Thumb button for the safety lock of pruning shears, 200,000 a year. Take Z = 0 as the inner face of the steel jaw it slides in.

The jaw is 3.5 mm thick, with a slot 4.5 mm wide that gives 9.5 mm of travel. On its outer face lies a springy plate, 0.25 mm thick, with its top at Z = 4.35. The plate's slot is 4.8 mm wide with a 6 mm eye at each end; the button must click into these eyes and be able to ride out by pressing the plate down. Behind the jaw the button carries a steel collar, 7 mm outside, 3.3 mm bore, 2.8 mm high, seated on Z = 0. It must never come off.

When locked, the shears' spring pushes the collar sideways with 60 N. The thumb pushes with up to 15 N, often wet or gloved. A screw head leaves 6 mm of radius around the button's axis at the rear stop.

Every feature is round about one axis, so the button is cold headed from C10C steel and nickel plated. The steel stays soft because its end is riveted.

The 4.3 mm stem runs in the slot with 0.2 mm of play and ends in a shoulder on Z = 0. The collar seats there, on a 3.2 mm tenon that is spread to 4.8 mm behind it. The shoulder takes the riveting blow, so the jaw is not pinched.

Under the rim, a cone from 6.5 to 5.4 mm sits in the 6 mm eye. Its lower end is wider than the 4.8 mm slot, so it must press the plate down by 0.22 mm to leave.

The rim is 9.5 mm across, inside the 6 mm radius allowed. A 7 mm domed knob stands 4 mm above the rim's underside: enough for a thumb, yet low, so the push tips the button little.

The part in CadQuery (millimetres):

```python
"""Lock button."""

import math

import cadquery as cq

HOOK_T = 3.5
STEM_D = 4.3
FOOT_H = 2.8
TENON_D, RIVET_D, RIVET_H = 3.2, 4.8, 0.8
BUTTON_D, BUTTON_RIM, RIM_R = 9.5, 1.2, 0.8
KNOB_D, KNOB_H, KNOB_DOME = 7, 2.4, 1.6
DETENT_D, DETENT_LAND_D, DETENT_H = 6.5, 5.4, 0.4  # a cone under the rim clicks into the plate's eyes, and presses the plate down to pass its waist
PLATE_T = 0.25
PLATE_EYE_D = 6
ARCH_RISE = 0.6
BUTTON_LIFT = ARCH_RISE + PLATE_T + DETENT_H * (DETENT_D - PLATE_EYE_D) / (DETENT_D - DETENT_LAND_D)  # from the hook's face to the button's rim


def button_blank(tail=0):
    """The button as headed, its tenon standing out of the foot by tail; Z = 0 is the underside of its rim."""
    shoulder = -BUTTON_LIFT - HOOK_T
    end = shoulder - FOOT_H - tail
    top = KNOB_H + KNOB_DOME
    dome_r = ((KNOB_D / 2) ** 2 + KNOB_DOME**2) / (2 * KNOB_DOME)
    dome_mid = (KNOB_D / 4, top - dome_r + math.sqrt(dome_r**2 - (KNOB_D / 4) ** 2))
    return (
        cq.Workplane("XZ")
        .moveTo(0, top)
        .threePointArc(dome_mid, (KNOB_D / 2, KNOB_H))
        .lineTo(KNOB_D / 2, BUTTON_RIM)
        .lineTo(BUTTON_D / 2 - RIM_R, BUTTON_RIM)
        .tangentArcPoint((RIM_R, -RIM_R))
        .lineTo(BUTTON_D / 2, 0)
        .lineTo(DETENT_D / 2, 0)
        .lineTo(DETENT_LAND_D / 2, -DETENT_H)
        .lineTo(STEM_D / 2, -DETENT_H)
        .lineTo(STEM_D / 2, shoulder)
        .lineTo(TENON_D / 2, shoulder)
        .lineTo(TENON_D / 2, end)
        .lineTo(0, end)
        .close()
        .revolve(360, (0, 0, 0), (0, 1, 0))
    )


result = (
    button_blank()
    .faces("<Z")
    .workplane()
    .circle(RIVET_D / 2)
    .extrude(RIVET_H)  # riveted over the foot after fitting
)
```
